Between the root rib and the boom rib, the lower skin of a UAV's port wing has no other ribs. It is 0.5 mm ASA and would flutter and dent. Design a stiffener that is bonded inside it while the skin still lies in its mould.

Measured along the span from the root rib's outer face, the bay is 444 mm long. The chord falls from 398 mm at the root to 370 mm at the far end; over that length the leading edge runs aft by 41 mm and the trailing edge by 14 mm. The surface is curved at the nose and straight over the last 85 mm, where it closes on the chord plane at 4°. Sections are joined by straight lines along the span.

A glass tape covers the first 12.5 mm of skin from the leading edge; keep off it. The spar's cap and the rear web will be bonded to your inner face, so stay under 3 mm thick.

Air load is at most 1 kPa, temperature -20 to 50 °C. Mass matters most. Quantity: 50 a year.

Stiffness for little mass calls for thickness, not strength, so I line the skin with 2 mm rigid PMI foam. Taking 90 MPa for the foam and 2,000 MPa for ASA, skin and liner together are about 17 times as stiff in bending as the skin alone. A second layer of ASA would add far more weight for the same effect.

Straight lines join the end sections, and these are so alike in shape that the surface twists by less than 0.1° along any such line, so flat sheet can follow it: it is laser-cut to outline and bent hot over a form. No mould is needed beyond that.

The liner leaves 0.15 mm for adhesive at each rib and 0.1 mm for resin under the skin. It starts just behind the nose tape. At the rear it stops 34 mm short of the trailing edge, because the half section there is only 2.4 mm deep, no more than skin and foam together. In between it is unbroken, so cap and web get a continuous seat.

CAD program (CadQuery, mm):

```python
"""Port wing lower root liner. x runs to port from the aircraft's centre line, and the root rib's outer face lies at x = 181; y runs aft from the leading edge at the wing's root, z up from the chord plane."""

import math
import cadquery as cq

BOND = 0.15  # bond line
WING_SKIN, LINER, LINER_TAIL = 0.5, 2, 34
SEAM_WIDTH = 25
RESIN = 0.1
THICK_PLY = 6
DRAFT = 2.7  # the shells lean in from their parting

SPAN = (175, 1810)  # root, tip joint
LEAD = (0, 152)  # leading edge at both
TRAIL = (398, 448)  # trailing edge at both
LOWER = (0.04, 0.15, 0.068, 4)  # nose height, crest place and crest height of the section's control polygon, in chords; slope of its straight tail
WEDGE = 85  # the last of each section is straight, so that all control surfaces have one section
BOOM_RIB = 20
BOOM_X = 635
LINER_ENDS = (SPAN[0] + THICK_PLY + BOND, BOOM_X - BOOM_RIB / 2 - BOND)


def cos(angle):
    return math.cos(math.radians(angle))


def tan(angle):
    return math.tan(math.radians(angle))


def steps(a, b, count):
    return [a + (b - a) * k / count for k in range(count + 1)]


def edges_at(x):
    t = (x - SPAN[0]) / (SPAN[1] - SPAN[0])
    return LEAD[0] + t * (LEAD[1] - LEAD[0]), TRAIL[0] + t * (TRAIL[1] - TRAIL[0])


def profile(x, inset=0, cut=0, part=(0, 1)):
    """Points (y, z) of the lower side of the section at x: the curved nose, then the end of the straight tail, which stops the cut short of the trailing edge.
    part takes a share of the nose."""
    lead, trail = edges_at(x)
    chord, (nose, crest_at, crest, slope) = trail - lead, LOWER
    poles = [(0, 0), (nose * chord * tan(DRAFT), nose * chord), (crest_at * chord, crest * chord), (chord / 2, chord / 2 * tan(slope)), (chord - WEDGE, WEDGE * tan(slope))]
    poles = [complex(lead + u, v) for u, v in poles]
    points = []
    for t in steps(*part, 14):
        p = sum(math.comb(4, k) * t ** k * (1 - t) ** (4 - k) * poles[k] for k in range(5))
        d = sum(math.comb(3, k) * t ** k * (1 - t) ** (3 - k) * (poles[k + 1] - poles[k]) for k in range(4))
        points.append(p - 1j * d / abs(d) * inset if t else complex(lead + inset / cos(DRAFT), 0))
    fall = tan(slope)
    sharp = trail - inset * math.hypot(1, fall) / fall
    end = trail - cut if cut else sharp
    return [(p.real, -p.imag) for p in (*points, complex(end, (sharp - end) * fall))]


def taped_share(x):
    """The share of the nose that half the seam tape covers."""
    def length(share):
        points = profile(x, WING_SKIN, part=(0, share))[:-1]
        return sum(map(math.dist, points, points[1:]))
    return min(steps(0.1, 0.35, 250), key=lambda share: abs(length(share) - SEAM_WIDTH / 2))


NOSE_SHARE = taped_share(SPAN[1]) + 0.005


def liner_points(x, depth):
    """The liner's section at a depth under its outer face, from the nose tape aft."""
    return profile(x, WING_SKIN + RESIN + depth, LINER_TAIL - 2, part=(NOSE_SHARE, 1))


def section(x):
    outer, inner = liner_points(x, 0), liner_points(x, LINER)
    knots = list(range(len(outer) - 1))
    return (
        cq.Workplane("YZ", origin=(x, 0, 0))
        .spline(outer[:-1], parameters=knots)
        .lineTo(*outer[-1])
        .lineTo(*inner[-1])
        .lineTo(*inner[-2])
        .spline(inner[-2::-1], parameters=knots)
        .close()
        .val()
    )


def liner():
    """Inboard of the boom rib. It is cut from foam sheet, bent hot, and bonded into a wing skin while that lies in its mould"""
    slope = LOWER[3]
    sweep = math.degrees(math.atan2(TRAIL[1] - TRAIL[0], SPAN[1] - SPAN[0]))
    tail = (
        cq.Workplane("XY", origin=(SPAN[0], TRAIL[0], 0))
        .transformed(rotate=(0, 0, sweep))
        .transformed(rotate=(slope, 0, 0))
        .center(0, -LINER_TAIL / cos(slope))
        .box(1800, 60, 40, centered=(True, False, True))
    )
    body = cq.Solid.makeLoft([section(x) for x in LINER_ENDS], True)
    return cq.Workplane(obj=body).cut(tail)


result = liner()
```
